- Job: the plate of a processor cooler. It takes 350 W from the processor lid into four heat pipes and passes on the clamping force.
- Datum: centre of the socket, underside of the plate's ends. x runs along the air, z up.
- Package below: 77.5 (x) by 56.5.
- Processor carrier: hooks over a plate of 118 x 78, 4 thick at its ends.
- Studs: M4 at x ±51, y ±30.5. A nut on each presses down with 300 N, on a seat at z 4.
- Pipes: copper, 6 mm, runs along y at x ±6.75 and ±20.25, flush with the contact face and soldered. They bend upward from y ±20.5 to legs at y ±32.5, 5 further along +x.
- Nut retainers: 2 mm pegs at x ±45.2 and ±56.8, y ±29.2. Snap legs, 3.2 wide and 1 thick, at x ±50, with their barbed faces at y ±21 and ±36.5, catch 2 below the seat.
- Latch wires, 1.5 thick, pass the ends at x ±57.45, y ±23.5 and swing 25°.
- 20,000 a year.

The plate must conduct, take solder and resist bending, so it is 6063-T6, nickel plated. The steps and grooves run straight across the width, so one extruded section gives them. Sawing and milling do the rest.

It is 8 thick between steps 80 apart, and 4 at the ends for the carrier. Bays from x −24.5 to 30 clear the rising pipes and leave a neck 42 wide. Each pipe fills a half-oval groove, 7.6 by 3.2. Over an inner groove 5 mm remains. With the lid pressing evenly over 68 mm, the moment of 20,000 N mm on 42 × 5²/6 = 175 mm³ gives 114 MPa, under a yield of about 170.

The contact face is convex by 0.2, because loads at the ends would bow a flat one off the lid. Stud holes of 5 have a cone below that finds the stud. Notches at the ends let the wires swing. Recesses 2 deep give the snap legs their ledge.

CAD program (CadQuery, mm):

```python
"""Base."""

import cadquery as cq

BASE_L, BASE_W, BASE_T = 118, 78, 8
SEAT_T, STEP_X, STEP_R = 4, 40, 1.2  # the hooks of the socket's processor carrier clip over these thin ends
CROWN = 0.2  # between the steps the contact face is convex, so that the socket's load bends it flat on the lid
NECK_W, BAY_FRONT, BAY_REAR, BAY_R = 42, -24.5, 30, 3.5
CORNER_X, CORNER_CUT, EAR_Y = 58, 4, 30.5
NOTCH_X, NOTCH_IN, NOTCH_OUT, NOTCH_R = 54, 18, 26.5, 2.5
STUD_X, STUD_Y, STUD_HOLE, STUD_MOUTH = 51, 30.5, 5, 6.4  # the four studs of the LGA4677 bolster plate
RELIEF_X, RELIEF_Y, RELIEF_W, RELIEF_DEPTH = 48.5, 34.2, 6, 2
SLOT_L, SLOT_W, COUNTERBORE, PEG_HOLE = 5.4, 2, 6, 2.2  # for the retainers' legs and pegs
PIPE_PITCH = 13.5
PIPE_COUNT = 4
GROOVE_W = 7.6
GROOVE_H = 3.2
GROOVES = [(k - (PIPE_COUNT - 1) / 2) * PIPE_PITCH for k in range(PIPE_COUNT)]
RETAINER_BACK = -9.5
RETAINER_FRONT = 6
PEG_X = 5.8
PEG_Y = -1.3
SNAP_X = -1
SNAP_PLAY = 0.05
SNAPS = [(RETAINER_FRONT, 1, 0.55, 3.3), (RETAINER_BACK, -1, 0.8, 6)]  # each leg's place, way, barb and height of its slits
SLOTS = [(STUD_X + SNAP_X, STUD_Y + y + way * (SNAP_PLAY - SLOT_W / 2)) for y, way, *_ in SNAPS]


def rounded(corners):
    """A face through corners (x, y, radius)."""
    points = [c[:2] for c in corners]
    face = cq.Sketch().polygon(points + points[:1])
    for x, y, radius in corners:
        if radius:
            face = face.reset().vertices(cq.selectors.NearestToPointSelector((x, y, 0))).fillet(radius)
    return face.reset()


def crown(x):
    """How far the contact face stands below the base's ends."""
    return CROWN * (1 - (x / STEP_X) ** 2)


def groove():
    """A pipe's bed in the extruded section, open downward."""
    return (
        cq.Workplane()
        .moveTo(GROOVE_W / 2, 0)
        .ellipseArc(GROOVE_W / 2, GROOVE_H, 0, 180)
        .vLine(-GROOVE_H - 1)
        .hLine(GROOVE_W)
        .close()
        .val()
    )


def base_section():
    """The extruded section, with its crown and grooves."""
    end = BASE_L / 2
    outline = (
        cq.Workplane()
        .moveTo(-end, 0)
        .lineTo(-STEP_X, 0)
        .threePointArc((0, -crown(0)), (STEP_X, 0))
        .lineTo(end, 0)
        .lineTo(end, SEAT_T)
        .lineTo(STEP_X, SEAT_T)
        .lineTo(STEP_X, BASE_T)
        .lineTo(-STEP_X, BASE_T)
        .lineTo(-STEP_X, SEAT_T)
        .lineTo(-end, SEAT_T)
        .close()
        .val()
    )
    steps = cq.selectors.BoxSelector((-STEP_X - 1, SEAT_T - 1, -1), (STEP_X + 1, BASE_T + 1, 1))
    return (
        cq.Sketch()
        .face(outline)
        .vertices(steps)
        .fillet(STEP_R)
        .reset()
        .push([(x, -crown(x)) for x in GROOVES])
        .face(groove(), mode="s")
        .reset()
    )


def base_end():
    """One end in plan; the other is the same, turned by 180 degrees."""
    end, side = BASE_L / 2, BASE_W / 2
    ear = [(end, NOTCH_IN, 0), (NOTCH_X, NOTCH_IN, NOTCH_R), (NOTCH_X, NOTCH_OUT, NOTCH_R), (end, NOTCH_OUT, 0), (end, EAR_Y, 0), (CORNER_X, EAR_Y + end - CORNER_X, NOTCH_R)]
    return [(CORNER_X - CORNER_CUT, -side, 0), (CORNER_X, CORNER_CUT - side, 0), *[(x, -y, r) for x, y, r in reversed(ear)], *ear, (CORNER_X, side, 0)]


def base_bay():
    """The opening in each side, through which the pipes rise."""
    return [(BAY_REAR, BASE_W / 2, 0), (BAY_REAR, NECK_W / 2, BAY_R), (BAY_FRONT, NECK_W / 2, BAY_R), (BAY_FRONT, BASE_W / 2, 0)]


plan = (
    cq.Workplane(origin=(0, 0, -BASE_T))
    .placeSketch(rounded(base_end() + base_bay() + [(-x, -y, r) for x, y, r in base_end()] + [(x, -y, r) for x, y, r in reversed(base_bay())]))
    .extrude(3 * BASE_T)
)

holes = cq.Workplane(origin=(0, 0, -BASE_T))
for x in (STUD_X - PEG_X, STUD_X + PEG_X):
    holes = holes.rarray(2 * x, 2 * (STUD_Y + PEG_Y), 2, 2).circle(PEG_HOLE / 2)
for x, y in SLOTS:
    holes = holes.rarray(2 * x, 2 * y, 2, 2).slot2D(SLOT_L, SLOT_W)
holes = holes.extrude(3 * BASE_T)

reliefs = (
    cq.Workplane()
    .rarray(BASE_L, 2 * RELIEF_Y, 2, 2)
    .slot2D(BASE_L - 2 * RELIEF_X + RELIEF_W, RELIEF_W)
    .rarray(2 * SLOTS[1][0], 2 * SLOTS[1][1], 2, 2)
    .circle(COUNTERBORE / 2)
    .extrude(RELIEF_DEPTH)
)

base = (
    cq.Workplane("XZ")
    .placeSketch(base_section())
    .extrude(BASE_W / 2)
    .mirror("XZ", union=True)
    .intersect(plan)
    .copyWorkplane(cq.Workplane("YX"))  # the studs enter from below
    .rarray(2 * STUD_Y, 2 * STUD_X, 2, 2)
    .cskHole(STUD_HOLE, STUD_MOUTH, 90)
    .cut(holes)
    .cut(reliefs)
)

result = base
```
